A robot's wrist needs 1,500 of these mitre wheels a year, each taking up to 7.1 N m at 3,000 rpm from a hardened pinion with 24 teeth, module 2.5 and face 8, at 90° and one to one, in an oil bath. The wheel sits on a 12 mm shaft with a 4 x 4 x 12 key; from the point where the axes cross, the shaft's shoulder lies at 26.5 and the inner ring of a 12 x 24 x 6 bearing at 46. Shims of 12 x 18, nominally 0.5 thick, go on both sides to set the mesh, and the bearing's outer ring stands still.

One to one at 90° means 24 teeth on a 45° cone, like its partner. At 3,000 rpm the 60 mm pitch circle runs at π × 0.06 × 50 = 9.4 m/s, and straight bevel teeth are good for about 5 before they run rough and loud. So the teeth are spiral ones of 35°, right-hand on the wheel. They are crowned by 0.02, case-hardened, and lapped with the pinion as a marked pair.

Spiral teeth push along the shaft both ways as the torque reverses. At the middle of the face the peak torque makes 7,100 / 27.2 = 261 N, which drives the wheel outward onto the bearing with 211 N, or inward onto the shoulder with 47 N. The pinion's designer is asked for left-hand teeth of 35°, and for a seat that holds the pinion against the same two thrusts.

Shoulder, bearing and two shims leave 46 − 26.5 − 1 = 18.5 for the bore's length. The key's 8 mm of straight flank touches the hub over a height of 1.5, so the peak torque presses on it with 7,100 / 6 / 12 = 99 MPa, which the steel takes easily.

The hub is 28 across, but its last 1.5 steps down to 19. Only this boss meets the shim, and the larger diameter stays 2 clear of the bearing's fixed outer ring. A shallow recess in front takes the other shim.

The blank is turned and the keyway broached. The bore is ground after hardening, so that the teeth run true on the shaft.

The model, in build123d:

```python
"""A5 wheel."""

import math
from build123d import *

CUT = Mode.SUBTRACT


def polar(radius, angle):
    return radius * math.cos(math.radians(angle)), radius * math.sin(math.radians(angle))


def both(size):
    return -size, size


def oblong(u0, u1, v0, v1, radius=0):
    return [(u0, v0, radius), (u1, v0, radius), (u1, v1, radius), (u0, v1, radius)]


HUB_PLAY = 0.03  # keyed hubs slide over bearing seats, F7
MITRE_MODULE = 2.5
LARGE_MITRE = 24
MITRE_FACE = 8
MITRE_BACKLASH = 0.2
ADDENDUM, DEDENDUM, FLANK_DEPTH = 0.85, 1.2, 0.8  # in modules
MITRE_CROWN = 0.02  # by this each flank falls away toward toe and heel
MITRE_SPIRAL = 35  # degrees; right-hand on the wheel, left-hand on its pinion
KEY_WIDTH = 4
HUB_KEYWAY = {4: 1.8, 6: 2.8, 10: 3.3}  # DIN 6885, by the key's width
WHEEL_SHIM = (12, 18, 0.5)
SHAFT_SHOULDERS = (-26.5, 87)
SHAFT_BEARINGS = (-46, 106)


def outline(points, plane=Plane.XY):
    """A face through corners (u, v) or (u, v, radius)."""
    corners = [Vector(p[0], p[1]) for p in points]
    runs = []
    for k, (corner, point) in enumerate(zip(corners, points)):
        radius = point[2] if len(point) > 2 else 0
        if not radius:
            runs.append([corner])
            continue
        a, b = (corners[k - 1] - corner).normalized(), (corners[(k + 1) % len(corners)] - corner).normalized()
        half = math.acos(a.dot(b)) / 2
        runs.append([corner + a * (radius / math.tan(half)), corner + (a + b).normalized() * (radius / math.sin(half) - radius), corner + b * (radius / math.tan(half))])
    return chained(runs, plane)


def chained(runs, plane):
    """A face round corners and three-point arcs, with straight lines between them."""
    runs, edges = [[plane.from_local_coords(Vector(p)) for p in run] for run in runs], []
    for run, following in zip(runs, runs[1:] + runs[:1]):
        if len(run) == 3:
            edges.append(Edge.make_three_point_arc(*run))
        if (following[0] - run[-1]).length > 1e-5:
            edges.append(Edge.make_line(run[-1], following[0]))
    return Face(Wire(edges))


def chamfered(profile):
    """(radius, z) of a turned profile whose corners are (diameter, z) or (diameter, z, chamfer)."""
    corners, out = [Vector(p[0] / 2, p[1]) for p in profile], []
    for k, (corner, point) in enumerate(zip(corners, profile)):
        out += [corner + (other - corner).normalized() * point[2] for other in (corners[k - 1], corners[(k + 1) % len(corners)])] if len(point) > 2 else [corner]
    return [(p.X, p.Y) for p in out]


def turn(profile, plane=Plane.XY, mode=Mode.ADD):
    """Revolves a profile about the plane's normal."""
    half = Face(Wire.make_polygon([plane.from_local_coords((r, 0, z)) for r, z in chamfered(profile)]))
    revolve(half, Axis(plane.origin, plane.z_dir), mode=mode)


def pad(points, z0, z1, plane=Plane.XY, mode=Mode.ADD):
    extrude(outline(points, plane.offset(z0)), z1 - z0, dir=plane.z_dir, mode=mode)


def keyway(d, z0, z1, width=KEY_WIDTH):
    pad(oblong(0, d / 2 + HUB_KEYWAY[width], *both(width / 2)), z0, z1, mode=CUT)


def involute(radius, pitch_radius):
    """The angle by which a 20 degree flank at this radius has left its place on the pitch circle."""
    pressure = math.atan(math.tan(math.radians(20)) / math.cos(math.radians(MITRE_SPIRAL)))  # the 20 degrees are measured square to the spiral tooth
    angle = math.acos(min(pitch_radius * math.cos(pressure) / radius, 1))
    return math.tan(angle) - angle - math.tan(pressure) + pressure


def mitre_rim(teeth):
    """Corners of a mitre gear's toothed rim as (diameter, z from the apex): toe root, toe tip, heel tip, heel root."""
    radius = MITRE_MODULE * teeth / 2
    toe = 1 - MITRE_FACE / (radius * math.sqrt(2))
    tip, root = (h * MITRE_MODULE / math.sqrt(2) for h in (ADDENDUM, -DEDENDUM - 0.2))
    return [(round(2 * (radius + h) * share, 2), round((radius - h) * share, 2)) for h, share in ((root, toe), (tip, toe), (tip, 1), (root, 1))]


def mitre_gap(teeth):
    """The spiral tooth gap that meets +x at the heel, with involute flanks and a round root: its sections beyond the toe, in the middle and beyond the heel."""
    d = MITRE_MODULE * teeth
    cone, sections = d / math.sqrt(2), []
    for place in (-1.5, 0, 1.5):  # in half face widths
        share = 1 + (place - 1) * MITRE_FACE / 2 / cone
        room = MITRE_BACKLASH / 4 + MITRE_CROWN * place ** 2 / share

        def spot(height, side):
            r = cone + height * MITRE_MODULE
            angle = side * (math.pi / 2 / teeth + math.sqrt(2) * (involute(r, cone) + room / r))
            ray = Vector(*polar(r / math.sqrt(2), math.degrees(angle)), d - r / math.sqrt(2))
            return ray * (d * share / (ray.X + ray.Z))

        left, right = (Edge.make_spline([spot(k / 4 - FLANK_DEPTH, side) for k in range(9)]) for side in both(1))
        root = Edge.make_spline([left @ 0, spot(-DEDENDUM, 0), right @ 0], [-(left % 0), right % 0], scale=False)
        twist = math.degrees(math.sqrt(2) * math.tan(math.radians(MITRE_SPIRAL)) * math.log(share))  # the same spiral angle all along the face
        sections.append(Wire([root, right, Edge.make_line(right @ 1, left @ 1), left]).rotate(Axis.Z, twist))
    return sections


def mitre_teeth(teeth, phase):
    """Cuts the gaps; phase is in pitches."""
    gap = Solid.make_loft(mitre_gap(teeth))
    add([gap.rotate(Axis.Z, (k + phase) * 360 / teeth) for k in range(teeth)], mode=CUT)


def mitre_blank(teeth, bore_d, rest):
    rim = mitre_rim(teeth)
    return [(bore_d, rim[0][1]), *rim, (rest[0][0], rim[3][1]), *rest]


WHEEL_FRONT, WHEEL_BACK = WHEEL_SHIM[2] - SHAFT_SHOULDERS[0], -SHAFT_BEARINGS[0] - WHEEL_SHIM[2]
A5_WHEEL = mitre_blank(LARGE_MITRE, 19, [(28, 44), (19, 44), (19, WHEEL_BACK), (12 + HUB_PLAY, WHEEL_BACK), (12 + HUB_PLAY, WHEEL_FRONT), (19, WHEEL_FRONT)])

with BuildPart() as gear:
    turn(A5_WHEEL)
    mitre_teeth(LARGE_MITRE, 0)
    keyway(12, 0, 50)

result = gear.part
```
